This is the propeller-side half of a pressed-together crank for a 185 cc single that gives 22 Nm at 7,800 rpm; measured along the axis from the crankcase joint, the rod and its washers need the first 9 mm, and a 20 mm crankpin with a 10 mm bore, 27 mm off the axis, is pressed in and must not slip under firing. Outward follow a 25 × 52 × 15 ball bearing with 1 mm corners (from 26.15 mm), a 25 mm lip seal (45 to 52), a clutch hub with a 1:5 taper bore, 24.8 mm wide at its inner end (64 to 81) and a 5 × 5 × 10 key in line with the crankpin, a spacer (81 to 98) through which the nut draws the hub onto its taper, the clutch drum's two bearings of 15 mm bore (98 to 116) and a 12 mm high M12 × 1.25 nut, with a cap at 130.5. It turns in a chamber 93 mm across, balances its share of the big end and a quarter of the piston, carries 1.6 kN of belt pull at 110 mm, and is needed 1,500 times a year.

Firing, belt pull and a press fit all load this piece, so it is forged in 42CrMo4, turned, hardened on the journal and its fillet, and ground on its seats.

- **Web:** 90 mm across and 16 mm thick. A neck 35 to 38 mm wide surrounds the pin, and the metal across the axis is the counterweight.
- **Pin hole:** 19.92 mm, so 0.08 mm tight. That presses with about 236 N/mm²; at a friction of 0.1 it holds 0.1 × 236 × 1,005 mm² × 10 mm = 237 Nm, over ten times the engine's mean torque.
- **Journal:** 25.01 mm. Belt pull bends it at the bearing's middle with 1,600 N × 76 mm = 122 Nm, or 88 MPa round its 14 mm bore. Firing adds to that at the web, so the root has a 1 mm fillet, the most that the bearing's corner clears.
- **Outer end:** the taper runs from 63 to 93 mm, then come a 15.01 mm seat and the thread, with a relief behind it. The end stops at 129.5 mm, 1 mm short of the cap.

The model, in FreeCAD:

```python
"""Front crank."""

import math

import FreeCAD as App
import Part
from FreeCAD import Vector

STROKE = 54
THROW = STROKE / 2
STOCK = 1.5
SEAT = 0.01
CHAMBER_Z = 26
MAIN_BEARING = (25, 52, 15)
WEB_R, WEB_IN, WEB_OUT, CRANKPIN_D, CRANKPIN_GRIP = 45, 9, 25, 20, 0.08
WEB_NECK = 19
WEB_SLOPE = 15
CRANK_BORE = (14, 48)
JOURNAL_FILLET = 1  # at the root of the main journal; the corner radius of a 6205
CRANK_NUT_H, CRANK_TIP, CRANK_THREAD, RELIEF = 12, 1.5, (12, 1.25), (10.2, 2.5)
TAPER, KEY_W, KEY_LENGTH, KEY_FLOOR = 1 / 5, 5, 10, 8.5  # the clutch hub is drawn onto a 1:5 taper
HUB_Z = 64
DRUM_BEARING = (15, 32, 9)
DRUM_BEARING_Z = 98
DRUM_NUT_Z = DRUM_BEARING_Z + 2 * DRUM_BEARING[2]

CRANK_SEATS = (HUB_Z - 1, DRUM_BEARING_Z - 5, DRUM_NUT_Z)  # start and end of the taper, face of the nut
JOURNAL_R = (MAIN_BEARING[0] + SEAT) / 2


def line(a, b):
    return Part.LineSegment(a, b).toShape()


def arc(a, b, c):
    return Part.Arc(a, b, c).toShape()


def crank_profile():
    """Web, main journal, taper, the drum's seat and M12 x 1.25 end."""
    start, stop, nut = CRANK_SEATS
    nose, thread, end = (DRUM_BEARING[0] + SEAT) / 2, CRANK_THREAD[0] / 2, nut + CRANK_NUT_H + CRANK_TIP
    taper_r = JOURNAL_R - (stop - start) * TAPER / 2
    relief_r, relief_z = RELIEF[0] / 2, nut - RELIEF[1]
    return [
        (0, WEB_IN), (WEB_R, WEB_IN), (WEB_R, WEB_OUT - 1), (WEB_R - 1, WEB_OUT), (16, WEB_OUT),
        (16, CHAMBER_Z), (JOURNAL_R, CHAMBER_Z), (JOURNAL_R, start), (taper_r, stop),
        (nose + 1, stop), (nose, stop + 1), (nose, relief_z),
        (relief_r, relief_z), (relief_r, nut), (thread, nut),
        (thread, end - 1), (thread - 1, end), (0, end),
    ]


def web_outline(z, inset):
    """Outline of the forged web at height z, drawn in by the draft."""
    far, slope = WEB_R + 15, math.radians(WEB_SLOPE)
    fall = math.tan(slope)

    # hollow corner between neck and counterweight
    hollow_r = 20 + inset
    hollow_x = WEB_NECK + 20
    hollow_y = 20 / math.cos(slope) - hollow_x * fall
    hollow_mid = math.pi + (math.pi / 2 - slope) / 2

    # round corner at the top of the neck
    round_r = WEB_NECK - 1 - inset
    round_x, round_y = 1, THROW + 2.5

    half = [
        (far, -far),
        (far, -far * fall - inset / math.cos(slope)),
        (hollow_x - hollow_r * math.sin(slope), hollow_y - hollow_r * math.cos(slope)),
        (hollow_x + hollow_r * math.cos(hollow_mid), hollow_y + hollow_r * math.sin(hollow_mid)),
        (hollow_x - hollow_r, hollow_y),
        (round_x + round_r, round_y),
        (round_x + round_r * math.sqrt(0.5), round_y + round_r * math.sqrt(0.5)),
        (round_x, round_y + round_r),
    ]
    p = [Vector(x, y, z) for x, y in half + [(-x, y) for x, y in half[::-1]]]
    return Part.Wire([
        line(p[0], p[1]),
        line(p[1], p[2]),
        arc(p[2], p[3], p[4]),
        line(p[4], p[5]),
        arc(p[5], p[6], p[7]),
        line(p[7], p[8]),
        arc(p[8], p[9], p[10]),
        line(p[10], p[11]),
        arc(p[11], p[12], p[13]),
        line(p[13], p[14]),
        line(p[14], p[15]),
        line(p[15], p[0]),
    ])


def web_waste():
    """What the forging leaves out of a round web. A neck round the pin remains, and a counterweight for the big end and a quarter of the piston."""
    far, back, height = WEB_R + 15, WEB_IN - STOCK, WEB_OUT - WEB_IN + 4 * STOCK
    inset = (height + 1) * math.tan(math.radians(5))
    web = Part.makeLoft([web_outline(back, 0), web_outline(back + height + 1, inset)], True, True)
    return Part.makeCylinder(far - 8, height, Vector(0, 0, back)).cut(web)


profile = [Vector(x, 0, z) for x, z in crank_profile()]
crank = Part.Face(Part.makePolygon(profile + profile[:1])).revolve(Vector(0, 0, 0), Vector(0, 0, 1), 360)
journal_root = [
    e for e in crank.Edges
    if isinstance(e.Curve, Part.Circle)
    and abs(e.Curve.Center.z - CHAMBER_Z) < 1e-3
    and abs(e.Curve.Radius - JOURNAL_R) < 1e-3
]
crank = crank.makeFillet(JOURNAL_FILLET, journal_root)

crankpin_hole = Part.makeCylinder((CRANKPIN_D - CRANKPIN_GRIP) / 2, WEB_OUT - WEB_IN, Vector(0, THROW, WEB_IN))
bore = Part.makeCylinder(CRANK_BORE[0] / 2, CRANK_BORE[1] - WEB_IN, Vector(0, 0, WEB_IN))

# DIN 6885 key 5 x 5
key_r = KEY_W / 2
key_start = CRANK_SEATS[0] + 3
key_end = key_start + KEY_LENGTH
a = Vector(-key_r, KEY_FLOOR, key_start + key_r)
b = Vector(key_r, KEY_FLOOR, key_start + key_r)
c = Vector(key_r, KEY_FLOOR, key_end - key_r)
d = Vector(-key_r, KEY_FLOOR, key_end - key_r)
slot = Part.Wire([
    arc(a, Vector(0, KEY_FLOOR, key_start), b),
    line(b, c),
    arc(c, Vector(0, KEY_FLOOR, key_end), d),
    line(d, a),
])
keyway = Part.Face(slot).extrude(Vector(0, KEY_W, 0))

result = crank.cut(crankpin_hole).cut(web_waste()).cut(bore).cut(keyway).removeSplitter()
Part.show(result)
```
